Each ankle pivot of a leg brace needs a bearing between a fixed stainless journal, 6.96 mm in diameter, and the swinging steel arm around it. The arm is 4 mm thick with a reamed 9 mm bore, and moves in a slot 4.3 mm wide, so nothing may stand out from its faces. It swings through 20 degrees at every step under light load. When the wearer's weight drives the foot onto its stop, the pivot takes 33 N m over a 9 mm lever, which is 3.7 kN, with hardly any movement. There is no seal; a drop of oil can be added from outside. Eight a year.

Slow rocking on a stainless pin with occasional oil suits phosphor bronze. The chamfer in the bore leaves 3.7 mm of its length to bear, so at the stop the pressure is 3700 / (7 × 3.7) = 143 MPa, a static load that the bronze bears; while the foot swings it is far lower.

The bush is turned and reamed from bar, 4 mm long, so it ends flush with both faces of the arm. It is made 9.03 mm outside for a press fit in the 9 mm bore. Pressing closes the hole by about 0.02 mm, so it is reamed to 7.02 and ends at 7.00, with 0.04 mm of play on the journal. One end has 0.3 mm chamfers inside and out: the outer one starts it squarely in the arm.

The part in build123d (millimetres):

```python
"""Ankle bush."""

from build123d import *

EDGE = 0.3
BUSH_FITS = {25: (0.05, 0.04), 23: (0.05, 0.04), 12: (0.04, 0.03), 9: (0.03, 0.02)}  # by outside diameter: interference, and how far it closes the bore
PIVOT_D = 7
ANKLE_BUSH_D = 9
STIRRUP_T = 4


def blend(sketch, *corners):
    """Rounds the sketch's corners nearest to each (x, y, radius)."""
    for x, y, r in corners:
        fillet(sketch.vertices().sort_by_distance((x, y, 0))[0], r)


def outline(*corners):
    """A face through corners (x, y) or (x, y, radius)."""
    points = [c[:2] for c in corners]
    area = sum(a[0] * b[1] - a[1] * b[0] for a, b in zip(points, points[1:] + points[:1]))
    with BuildSketch() as sketch:
        Polygon(*(points if area > 0 else points[::-1]), align=None)
        blend(sketch, *(c for c in corners if len(c) > 2 and c[2]))
    return sketch.sketch


def turned(*profile, mode=Mode.ADD):
    """Revolves corners (radius, z) about Z."""
    revolve(Plane.XZ * outline(*profile), Axis.Z, mode=mode)


def bush_sizes(bore, outside):
    """Bore and outside before the bush is pressed in."""
    tight, closes = BUSH_FITS[outside]
    return round(bore + closes, 2), outside + tight


def bush_profile(bore, outside, length):
    r, big = (d / 2 for d in bush_sizes(bore, outside))
    return [(r, EDGE), (r + EDGE, 0), (big - EDGE, 0), (big, EDGE), (big, length), (r, length)]


with BuildPart() as piece:
    turned(*bush_profile(PIVOT_D, ANKLE_BUSH_D, STIRRUP_T))

result = piece.part
```
